A sprung slider on a robot's forearm takes up slack hose. A long compression spring pushes it, and this part keeps that spring straight and ends the slider's travel.

- Datum: the face of a plastic end block, on which the spring rests. The block has an M12 thread there, 31 mm deep.
- Spring: 52 mm outside, 4 mm wire, 24 coils, 415 mm long as fitted.
- The spring's far end sits on the floor of a 57 mm bore, 95 mm deep, in the slider.
- The slider must travel 255 mm toward the block and then stop, before the spring closes up.
- The hose can pull the slider onto the stop with some 400 N.
- It rides on the moving forearm, so weight counts.
- 100 a year.

Guide and stop can be one piece: a plain rod inside the spring, which the slider's bore slips over until its floor meets the rod's end.

The length follows from the travel: 415 − 255 = 160 mm. The spring's 24 coils close at about 24 × 4 = 96 mm, so the stop acts well before that.

The spring is 44 mm inside. A rod of 40 mm leaves 2 mm all round, enough to slide freely and too little for the coils to buckle along it. With the slider right out, 415 − 95 − 160 = 160 mm of spring lies free between rod and bore.

It is turned from 6061-T6 and weighs about 0.55 kg; steel would weigh nearly three times as much. An M12 stud on the same piece screws into the block. The stud is 28 mm long, which stays off the bottom of the hole. An undercut of 9.4 mm beside the shoulder lets the 40 mm face seat flat on the plastic.

CAD program (build123d, mm):

```python
"""Spring mandrel."""

import math
from functools import cache
from typing import NamedTuple
from build123d import *

LEAD_IN = 0.4  # chamfer on turned edges and on the mouths of seats
RAMP_ANGLE, RAMP_LENGTH = 20, 2.5  # the mouth of a seat that an O-ring enters
RAMP_RISE = RAMP_LENGTH * math.tan(math.radians(RAMP_ANGLE))
PITCH = {3: 0.5, 4: 0.7, 5: 0.8, 6: 1, 8: 1.25, 10: 1.5, 12: 1.75, 16: 1.5, 20: 2.5}  # ISO 261; coarse threads, but M16 is a fine one
DRILL_POINT = 140
HERE = Location()


def outline(points):
    """A closed sketch through (x, y) or (x, y, corner radius)."""
    if sum(a[0] * b[1] - a[1] * b[0] for a, b in zip(points, [*points[1:], points[0]])) < 0:
        points = points[::-1]
    with BuildSketch() as shape:
        Polygon(*[p[:2] for p in points], align=None)
        for x, y, radius in (p for p in points if len(p) == 3 and p[2]):
            fillet(shape.vertices().sort_by_distance((x, y, 0))[0], radius)
    return shape.sketch


def oblong(x0, x1, y0, y1, radius=0):
    return [(x0, y0, radius), (x1, y0, radius), (x1, y1, radius), (x0, y1, radius)]


class Turned(NamedTuple):
    """A round piece as steps (diameter, from z, to z); a pair of diameters is a cone."""

    outside: list
    inside: list = ()
    grooves: list = ()
    bore_grooves: list = ()

    def chain(self, side):
        """(diameter, z) along the outside (1) or the bore (-1), with a lead-in on every square edge."""
        steps, points = self.outside if side > 0 else self.inside, []
        ends = [d if isinstance(d, tuple) else (d, d) for d, _, _ in steps]
        for k, ((d0, d1), (_, z0, z1)) in enumerate(zip(ends, steps)):
            before = side * (d0 - ends[k - 1][1]) if k else math.inf
            after = side * (d1 - ends[k + 1][0]) if k + 1 < len(steps) else math.inf
            cut = 2 * side * LEAD_IN
            points += [(d0 - cut, z0), (d0, z0 + LEAD_IN)] if before > 4 * LEAD_IN and d0 == d1 else [(d0, z0)]
            points += [(d1, z1 - LEAD_IN), (d1 - cut, z1)] if after > 4 * LEAD_IN and d0 == d1 else [(d1, z1)]
        return list(dict.fromkeys(points))

    def section(self):
        bore = self.chain(-1) or [(0, self.outside[0][1]), (0, self.outside[-1][2])]
        return half_section(self.chain(1) + bore[::-1])


def half_section(points):
    """The sketch to revolve about z, through (diameter, z) or (diameter, z, corner radius)."""
    return Plane.XZ * outline([(p[0] / 2, *p[1:]) for p in points])


def band(outer, inner, z0, z1):
    """The section of a plain ring."""
    return half_section(oblong(inner, outer, z0, z1))


def block(x0, x1, y0, y1, z0, z1):
    return Solid.make_box(x1 - x0, y1 - y0, z1 - z0, Plane((x0, y0, z0)))


class Cut(NamedTuple):
    """A machined feature that goes down from its place.

    kind: drill, tap, ream, counterbore, countersink, bore, seat (a milled recess that fits), gland (a seat with a ramp for an O-ring),
    recess (one that doesn't fit), face.
    size: a diameter, or the width and length of a face. cored: the hole that a seat or recess opens out.
    """

    kind: str
    place: Location
    size: object
    depth: float
    through: bool = False
    cored: float = 0

    @property
    def drill_size(self):
        return {"tap": round(self.size - PITCH.get(self.size, 0), 1), "ream": self.size - 0.2}.get(self.kind, self.size)

    @property
    def drill_depth(self):
        """Of the drill's full diameter."""
        return self.depth + (0 if self.through else {"tap": 2 * PITCH.get(self.size, 0), "ream": 1}.get(self.kind, 0))


@cache
def cutter(kind, size, depth, through):
    """The metal that a feature takes away."""
    cut = Cut(kind, HERE, size, depth, through)
    if kind == "face":
        return block(-size[0] / 2, size[0] / 2, -size[1] / 2, size[1] / 2, -depth, 0)
    wall, tip = [(size, 0), (size, -depth)], depth
    if kind == "countersink":
        wall = [(size, 0), (size - 2 * depth, -depth)]
    elif kind == "seat":
        wall = [(size + 2 * LEAD_IN, 0), (size, -LEAD_IN), (size, -depth)]
    elif kind == "gland":
        wall = [(size + 2 * RAMP_RISE, 0), (size, -RAMP_LENGTH), (size, -depth)]
    elif kind in ("drill", "tap", "ream") and not through:
        wall += [(cut.drill_size, -depth), (cut.drill_size, -cut.drill_depth)]
        tip = cut.drill_depth + cut.drill_size / 2 / math.tan(math.radians(DRILL_POINT / 2))
    with BuildPart() as hole:
        revolve(half_section(list(dict.fromkeys([(0, 0), *wall, (0, -tip)]))), Axis.Z)
    return hole.part


def machine(features):
    """Cuts the features from the piece that is being built: faces first, then seats, then holes."""
    for kinds in (("face", "recess"), ("seat", "gland", "bore"), ("counterbore", "countersink"), ("drill", "tap", "ream")):
        tools = [c.place * cutter(c.kind, c.size, c.depth, c.through) for c in features if c.kind in kinds]
        if tools:
            add(tools, mode=Mode.SUBTRACT)


SPRING_FITTED = 415
SLIDER_TRAVEL = 255
MANDREL_D = 40
MANDREL_THREAD = 12
MANDREL_ROOT = 28
SPRING_MANDREL = Turned([(MANDREL_THREAD, -MANDREL_ROOT, 0), (MANDREL_D, 0, SPRING_FITTED - SLIDER_TRAVEL)], grooves=[(9.4, -4, 0)])
profile = SPRING_MANDREL
features = ()

with BuildPart() as piece:
    revolve(profile.section(), Axis.Z)
    for groove in profile.grooves:
        revolve(band(2 * groove[0], *groove), Axis.Z, mode=Mode.SUBTRACT)
    for diameter, *span in profile.bore_grooves:
        revolve(band(diameter, 0, *span), Axis.Z, mode=Mode.SUBTRACT)
    machine(features)

result = piece.part
```
